- Insulates an earthed steel side wall from the back of a mains filter board (up to 240 V) that stands in front of it.
- Datum: the board's lower rear corner; u forwards, v up.
- Board: 53 x 68 mm, its back 3.9 mm from the wall. Cut leads stand about 1 mm out of it.
- The board is fixed at three raised seats pressed into the wall, 8.4 mm across at their foot, at (4.5, 63.5), (4.5, 10) and (48.5, 4.5). These must stay bare, since one carries the earth.
- The wall is flat from v = 4.4 up to v = 70, where bends begin.
- Warm air passes by; the part must not feed a fire.
- One per supply, 30,000 supplies a year.

A flat film stuck to the wall is enough: it keeps 3.4 mm of air to the board as well, and needs no fixings. I choose 0.5 mm flame-retardant polycarbonate with adhesive on one face, cut on a steel-rule die.

It is 53 mm long, like the board, and runs from v = 5 to 68. That covers the board's height except the lowest 5 mm, where the wall starts to bend and film would lift.

All three seats lie near corners. Notches from 10 mm squares, centred on the seats, clear the pressed metal by 0.8 mm, which allows for placing by hand. They are open to the edge, so the die leaves no loose slugs inside the sheet. Every corner has a 0.8 mm radius, so that the film does not start to peel or tear there.

CAD program (CadQuery, mm):

```python
"""Side liner.

The origin is the film's middle, at u = 26.5, v = 36.5 from the board's corner; x is u, y is v.
z = 0 is the adhesive face, on the wall; +z points to the board.
"""

import cadquery as cq

FILM = 0.5
FILTER_SIZE = (53, 68)
FILTER_HOLES = [(4.5, 63.5), (4.5, 10), (48.5, 4.5)]
SIDE_LINER_AT, SIDE_LINER_SIZE = (FILTER_SIZE[0] / 2, 36.5), (FILTER_SIZE[0], 63)
size = SIDE_LINER_SIZE
thickness = FILM
notches = [(u - SIDE_LINER_AT[0], v - SIDE_LINER_AT[1]) for u, v in FILTER_HOLES]

piece = (
    cq.Workplane("XY")
    .rect(*size)
    .extrude(thickness)
    .pushPoints(notches)
    .rect(10, 10)
    .cutThruAll()
    .edges("|Z")
    .fillet(0.8)
)

result = piece
```
